A small indoor robot carries part of its weight on two swinging levers, one on each side, and this part hangs a lever's pivot under the chassis. Measure from the pivot axis at the lever's middle plane. The chassis is a 10 mm plate whose underside lies 21.5 mm above. The lever is 20 mm wide and 15 mm high, with a 15 mm bush flange, 1 mm thick, on each side; it swings 4.5° one way and 2.1° the other. It turns on a bought shoulder screw, 8 mm in diameter and 30 mm long, with 11 mm of M6 thread, put in from the inboard side. Outboard, a wall starts at 24 mm; inboard, a battery bracket starts at 29 mm. A hard landing on one side gives 450 N upward and 11 N m of sideways tilt, outboard side up. The shop needs 160 a year, the same for left and right.

The pivot needs support on both sides, because the tilting moment would twist a single lug. I make a fork from 6061 flat bar, 40 × 26 × 30 mm, sawn and then milled; at 160 a year this needs no casting tool.

The slot is 22.4 mm wide, 0.4 mm more than lever and flanges. Its roof is 3 mm above the level lever, which leaves room for the swing.

The legs differ. The inboard one is 6.8 mm thick with an 8.02 mm bore for the screw's shoulder. The outboard one is 10.8 mm thick and takes the M6 thread, so the shoulder seats on its inner face without squeezing the fork. Over 31 mm between leg centres, the tilt adds 350 N to the outboard leg's 210 N, and turns the thin leg's 240 N upward into 110 N downward. Past the screw's 2.6 mm neck, 8.2 mm of thread carries the outboard leg's 560 N. That is 560 / (6 × 8.2) = 11 MPa of bearing pressure; the thin leg sees 110 / (8 × 6.8) = 2 MPa.

Four M5 threads on a 14 mm square go through the 11 mm bridge. The square pattern lets one part turn round for the other side. A 0.8 mm chamfer eases the lever in.

The part in build123d (millimetres):

```python
"""Rocker hanger. A fork under the chassis, about the rocker's pivot."""

from build123d import *

SIDES = (1, -1)
X = Vector(1, 0, 0)
Z = Vector(0, 0, 1)
WHEEL_D = 190
AXLE_FLAT = 7
AXLE_Z = WHEEL_D / 2
CHASSIS_Z = 102
CHASSIS_HALF = 122
ROCKER_X = 100
ROCKER_W = 20
ROCKER_T = 15
ROCKER_TOP = AXLE_Z - AXLE_FLAT
ROCKER_Z = ROCKER_TOP - ROCKER_T / 2
BUSH_BORE = 8
BUSH_FLANGE_T = 1
HANGER_W, HANGER_L, HANGER_H, HANGER_BRIDGE, HANGER_PITCH, HANGER_LEAD_IN = 40, 26, 30, 11, 14, 0.8
HANGER_GAP, HANGER_BORE = ROCKER_W + 2 * BUSH_FLANGE_T + 0.4, BUSH_BORE + 0.02
HANGER_X1, HANGER_TOP = CHASSIS_HALF - ROCKER_X, CHASSIS_Z - ROCKER_Z  # from the pivot's middle
BELOW = (Align.CENTER, Align.CENTER, Align.MAX)


def spot(point, up=Z):
    """A place whose z points out of the work."""
    return Plane(point, z_dir=up).location


def spots(points, z=0, up=Z):
    return [spot((x, y, z), up) for x, y in points]


def grid(across, along, x=0, y=0):
    return sorted({(x + a * across / 2, y + b * along / 2) for a in SIDES for b in SIDES})


def bores(places, d, depth):
    with Locations(*places):
        Cylinder(d / 2, depth, align=BELOW, mode=Mode.SUBTRACT)


def block(x0, x1, y0, y1, z0, z1, mode=Mode.ADD):
    with Locations(((x0 + x1) / 2, (y0 + y1) / 2, (z0 + z1) / 2)):
        Box(abs(x1 - x0), abs(y1 - y0), abs(z1 - z0), mode=mode)


HANGER_MOUTH, HANGER_SEAT = spot((HANGER_X1 - HANGER_W, 0, 0), -X), spot((HANGER_GAP / 2, 0, 0), -X)  # where the shoulder screw goes in, and where its shoulder bears

bottom, roof, half = HANGER_TOP - HANGER_H, HANGER_TOP - HANGER_BRIDGE, HANGER_GAP / 2
with BuildPart() as hanger:
    block(HANGER_X1 - HANGER_W, HANGER_X1, -HANGER_L / 2, HANGER_L / 2, bottom, HANGER_TOP)
    block(-half, half, -HANGER_L, HANGER_L, bottom, roof, Mode.SUBTRACT)
    chamfer([e for e in hanger.edges().group_by(Axis.Z)[0].filter_by(Axis.Y) if abs(e.center().X) < half + 1], HANGER_LEAD_IN)
    bores([HANGER_MOUTH], HANGER_BORE, HANGER_W - HANGER_X1)
    bores([HANGER_SEAT], 6, HANGER_X1)
    bores(spots(grid(HANGER_PITCH, HANGER_PITCH), HANGER_TOP), 5, HANGER_BRIDGE)

result = hanger.part
```
